- Piston rod of a double-acting tilt cylinder, stroke 224 mm.
- Datum: the inner face of the cylinder's gland, where the piston stops when the rod is fully out. The gland is 36 mm long and will be bored to suit the rod, with standard seals and a wiper, whose lip stands 1.5 mm out of the gland.
- Piston and outer end piece each have an M12 thread 18 mm deep and butt against the rod's ends. The end piece is wider than the gland's bore and must not strike the gland when the rod is in.
- Fully out, the cylinder measures 644 mm between its pins.
- Force: 11.3 kN pushing, about 8 kN pulling.
- Seals must last outdoors, among dust and rain.
- 60 a year.

Pushing with the rod fully out decides the diameter. If the whole 644 mm between pins were only rod, 16 mm steel would buckle at π² × 210,000 × 3,217 / 644² = 16 kN, against 11.3 kN. By the same sum 14 mm would buckle at 9.4 kN. The barrel is stiffer than the rod, so there is more in hand than that.

The body is 265 mm long: 36 mm of gland, 1.5 mm of wiper lip, 224 mm of stroke, 2 mm of taper and 1.5 mm to spare. With the rod in, the end piece stays 5 mm clear of the gland. Both ends carry M12 threads on 15 mm stubs, with a relief 9.6 mm wide at the shoulder so that the mating parts seat fully. Pulling gives 8,000/72 = 111 MPa there.

C45 is turned and threaded, then ground and hard-chromed against rust and wear at the seals. A 2 mm taper at each end leads the rod into the seals without cutting them. The outer taper must stay out of the wiper's way: with the rod in, the full diameter ends 265 − 2 − 224 = 39 mm from the datum, 1.5 mm past the wiper's lip. A 262 mm body would also keep the end piece off the gland, but its full diameter would end 1.5 mm short of the lip, which would then hang loose over the taper and let in dust and rain. The end piece's designer is asked to make its neck 3 mm shorter, 23 mm instead of 26 mm, to keep the 644 mm between pins.

CAD program (CadQuery, mm):

```python
"""Rod."""

import cadquery as cq
from math import hypot

T12 = 12.7
HEAD_X = 135
HEAD_BACK = HEAD_X + T12
LEVER = (35, 50)
LEVER_Z = -99
TOP_PIN, ROD_PIN = (299, 531), (HEAD_BACK + LEVER[0] / 2, LEVER_Z)
OPEN = hypot(TOP_PIN[0] - ROD_PIN[0], TOP_PIN[1] - ROD_PIN[1])
BARREL_Z = 40
BARREL_LONG = 322
ROD_D = 16
ROD_M = 12
ROD_THREAD = 15
ROD_EYE_D = 54
STUB_IN = 3
NECK_LONG = 23  # short enough that the wiper's lip stays on the rod's full diameter
GLAND_IN = 30
GLAND_Z = BARREL_Z + BARREL_LONG - GLAND_IN
NECK_Z = OPEN - ROD_EYE_D / 2 + STUB_IN - NECK_LONG
ROD_LONG = NECK_Z - GLAND_Z


def turned(*profile):
    """The outline (r, z), revolved about z."""
    return cq.Workplane("XZ").polyline(profile).close().revolve(360, (0, 0), (0, 1))


m = ROD_M / 2
end = [(0, -ROD_THREAD), (m - 1.2, -ROD_THREAD), (m, 1.2 - ROD_THREAD), (m, -3), (m - 1.2, -3), (m - 1.2, 0), (ROD_D / 2 - 0.6, 0), (ROD_D / 2, 2)]

result = turned(*end, *[(r, ROD_LONG - z) for r, z in reversed(end)])
```
